- Lower housing of a plug-in 12 V battery pack for a hand tool.
- Datum: centre of the open top; front is the latch side.
- Holds nine cells, each up to 23 mm across and 43 mm long, standing three by three at 23.1 mm pitch, with their tops 11 mm below the rim. Connecting strips 0.3 mm thick lie under them.
- Continues the tool's foot above it: 74 mm square with 13 mm corners, and a raised pad 30.5 mm wide that stands 6.5 mm out in front.
- A 2 mm lid is to be joined permanently, flush with the rim. Its tab, 26 mm wide and 5 mm deep, closes the top of the pad.
- A latch rocks on a 4 mm bar, 24 mm long, 34 mm below the rim and 38.5 mm ahead of centre. Its button, 18.4 mm wide, shows from 5.6 to 25.8 mm below the rim.
- Stands on floors; dropped now and then. 3,000 a year.

A deep box with a latch window would normally need a slide in the mould. Here the window runs up to the rim, where the lid's tab closes it, so the cup leaves a straight two-part mould. It is ABS, which is tough and welds well to a lid of the same plastic.

Walls are 1.7 mm with 0.6° of draft. The cells measure 69.2 mm over three, and the cup is still 69.5 mm wide inside at their feet. The 13 mm outer corners follow the corner cells. The bottom edge is rounded by 8 mm, so three ribs lift the cells above the curve inside.

Round the top, a step 2 mm deep and 0.55 mm wide seats the lid for ultrasonic welding. In the pad, two notched ribs carry the latch's bar and are open at the top for assembly. Eight low feet stand under the base.

The model, in CadQuery:

```python
"""Battery cup. The rim is at z = 0 and the front faces -y; the origin lies 41 mm ahead of the centre of the open top, which is at y = PACK_Y."""

import cadquery as cq
from math import radians, tan

RIB = 1.3
DRAFT = 0.6
PACK, PACK_FRONT, PACK_R = 74, 4, 13
PACK_Y = PACK_FRONT + PACK / 2
PAD_W, PAD_FRONT, PAD_BOTTOM, PAD_SLOPE = 30.5, -2.5, -35.5, 0.68
CUP_H, CUP_DRAFT, CUP_EDGE, CUP_WALL, LID_T, REBATE, FEET = 63.5, 0.6, 8, 1.7, 2, 0.55, [(x, y) for x in (-19.5, -12, 12, 19.5) for y in (-24, 24)]
LATCH_FLOAT = 0.25
CELL_PITCH = 23.1
CELL_Z = -54
LINK_T = 0.3
BUTTON_W = 18.4
BUTTON_Z = (-25.8, -5.6)
TAB_W = 26
TAB_H = 5
LATCH_AT = (2.5, -34)
LATCH_W = 24
LATCH_T = 2


def slope(angle):
    return tan(radians(angle))


def pad(inset, y):
    """The latch pad's half width and bottom at depth y."""
    grow = (y - PAD_FRONT) * PAD_SLOPE - inset * (1 + PAD_SLOPE ** 2) ** 0.5
    return PAD_W / 2 + grow, PAD_BOTTOM - grow


def cup_body(inset=0):
    """The solid cup with its latch pad, or with an inset the room inside it."""
    side = PACK - 2 * inset
    outline = cq.Sketch().rect(side, side).vertices().fillet(PACK_R - inset)
    body = (
        cq.Workplane("YX", origin=(0, PACK_Y, 0))
        .placeSketch(outline)
        .extrude(CUP_H - inset, taper=CUP_DRAFT)
        .faces("<Z")
        .edges()
        .fillet(CUP_EDGE - inset)
    )
    sections = []
    for y in (PAD_FRONT + inset, PACK_FRONT + inset + 0.5):
        wide, low = pad(inset, y)
        lean, r = -low * slope(CUP_DRAFT), 1 + (y - PAD_FRONT - inset) / 2
        section = (
            cq.Sketch()
            .polygon([(-wide, 1), (lean - wide, low), (wide - lean, low), (wide, 1), (-wide, 1)])
            .vertices("<Y")
            .fillet(r)
        )
        sections.append(section.moved(cq.Location((0, 0, -y))))
    latch_pad = (
        cq.Workplane("XZ")
        .transformed(rotate=(CUP_DRAFT, 0, 0))
        .placeSketch(*sections)
        .loft(ruled=True)
    )
    above = cq.Workplane("XY").box(4 * PACK, 4 * PACK, 10, centered=(True, True, False))
    return body.union(latch_pad).cut(above)


def upright(x0, x1, y0, y1, z0, z1, draft=DRAFT):
    """A block from z0 to z1 that narrows by the draft."""
    d = abs(z1 - z0) * slope(draft)
    return (
        cq.Workplane("XY", origin=((x0 + x1) / 2, (y0 + y1) / 2, z0))
        .rect(x1 - x0, y1 - y0)
        .workplane(offset=z1 - z0)
        .rect(x1 - x0 - 2 * d, y1 - y0 - 2 * d)
        .loft(ruled=True)
    )


y, z = LATCH_AT
room = cup_body(CUP_WALL)
for row in (-1, 0, 1):  # the cells stand on these ribs
    at = PACK_Y + row * CELL_PITCH
    room = room.cut(upright(-PACK, PACK, at - RIB / 2, at + RIB / 2, CELL_Z - LINK_T, -CUP_H, -DRAFT))
for x in (2 - LATCH_W / 2, LATCH_W / 2 - 2):  # the latch's bead lies in these notched ribs
    room = room.cut(upright(x - RIB / 2, x + RIB / 2, -5, y + LATCH_T + 4.5, z + 1.5, -CUP_H, -DRAFT))
bead = (
    cq.Workplane("YZ")
    .center(y, z + 2.15 - LATCH_FLOAT)
    .slot2D(4 + 2 * LATCH_T + 0.3, 2 * LATCH_T + 0.3, 90)
    .extrude(LATCH_W / 2 + 0.2, both=True)
)
room = room.union(bead)

foot = (
    cq.Workplane("XZ")
    .polyline([(0, 0), (2.8, 0), (1.2, -1.9), (0, -1.9)])
    .close()
    .revolve(360, (0, 0, 0), (0, 1, 0))
    .faces("<Z")
    .edges()
    .fillet(1)
)
lid_outline = cup_body(CUP_WALL - REBATE).faces(">Z").val()
lid = cq.Workplane(obj=cq.Solid.extrudeLinear(lid_outline, cq.Vector(0, 0, -LID_T)))

cup = cup_body()
for x, y in FEET:
    cup = cup.union(foot.translate((x, PACK_Y + y, -CUP_H + 0.5)))
cup = (
    cup.cut(room)
    .cut(lid)
    .cut(upright(-TAB_W / 2 - 0.1, TAB_W / 2 + 0.1, -5, 1, 0, -TAB_H))
    .cut(upright(-BUTTON_W / 2 - 0.5, BUTTON_W / 2 + 0.5, -5, 1.5, -1, BUTTON_Z[0] - 0.3))
)

result = cup
```
